A rotary lip seal for a 146 mm shaft closes the gap between two cast aluminium wrist bodies of a painting robot, with grease inside and solvent and paint mist outside. The inner body has a 140 mm spigot. On it, a bearing's inner ring ends at 58 mm from the wrist's centre, and the body's own shoulder stands at 69 mm; the stack is clamped between them. The seal lies from 61 to 68 mm and is pushed on from the bearing's side. The joint turns at up to 400°/s, back and forth. Give the lip something to run on, 400 a year.

A lip would soon wear a groove in cast aluminium, and at 400°/s it rubs at 0.5 m/s. So it gets its own steel surface: a sleeve of 42CrMo4, turned from tube, hardened and ground to 146 mm.

It is 11 mm long and exactly fills the space between bearing and shoulder. The clamped stack therefore holds it, with no glue or press fit, and it can be changed with the seal. The bore is 140.04 mm, so it slides on to the spigot by hand and still runs true. Solvent and grease could creep through that play, under the sleeve and past the lip, so a thin film of liquid gasket goes between sleeve and shoulder.

The wall is 3 mm, enough to pass the clamping force on to the bearing. So thin a ring goes oval in hardening, by more than the bore's play, so bore, ends and outside are turned with 0.3 mm of stock on each face and ground afterwards. At the bearing's end, a 20° cone over 2.5 mm brings the diameter down to 144.2 mm. That alone doesn't keep the lip from folding: on a shaft of this size the cone should start about 7 mm under the diameter, at 139 mm, and this one starts only 1.8 mm under it. The 140 mm bore leaves no room for more. So the seal must be fitted before the bearing, over a plastic cone that sits on the spigot's end against the sleeve and leads from 139 to 144.2 mm. The sleeve's own cone ends at 60.5 mm, before the seal begins.

The part in FreeCAD (millimetres):

```python
"""J5 wear sleeve."""

import math
import FreeCAD as App
import Part
from FreeCAD import Vector

J5_NUT_END = 68


def wear_sleeve(bore, d, z0, z1, lead):
    """A lip seal's hardened and ground land; the lip mounts it over a cone of 20 degrees at z0."""
    return [(bore / 2, z0), (d / 2 - lead * math.tan(math.radians(20)), z0), (d / 2, z0 + lead), (d / 2, z1), (bore / 2, z1)]


LEAD_IN, SLIP = 0.5, 0.04
SEALS = {"J5": (146, 160, 61, 68)}
BODY2_SPIGOT = (140, J5_NUT_END + 1)
J5_LAND = wear_sleeve(BODY2_SPIGOT[0] + SLIP, SEALS["J5"][0], 58, BODY2_SPIGOT[1], 2.5)


def spin(profile):
    """Revolves corners (r, z) about the Z axis."""
    points = [Vector(r, 0, z) for r, z in profile]
    face = Part.Face(Part.makePolygon(points + points[:1]))
    return face.revolve(Vector(0, 0, 0), Vector(0, 0, 1), 360)


def broken(profile, edge=LEAD_IN):
    """The profile with a lead-in chamfer on every square outside corner."""
    turn = sum(a[0] * b[1] - a[1] * b[0] for a, b in zip(profile, [*profile[1:], profile[0]]))
    out = []
    for a, b, c in zip([profile[-1], *profile], profile, [*profile[1:], profile[0]]):
        corner = Vector(b[0], b[1], 0)
        u, v = corner - Vector(a[0], a[1], 0), Vector(c[0], c[1], 0) - corner
        if b[0] > 0 and abs(u.dot(v)) < 1e-6 and u.x * u.y == 0 and u.cross(v).z * turn > 0 and min(u.Length, v.Length) > 3 * edge:
            start = corner - u * (edge / u.Length)
            end = corner + v * (edge / v.Length)
            out += [(start.x, start.y), (end.x, end.y)]
        else:
            out.append(b)
    return out


def turned(profile):
    return spin(broken(profile))


result = turned(J5_LAND)
Part.show(result)
```
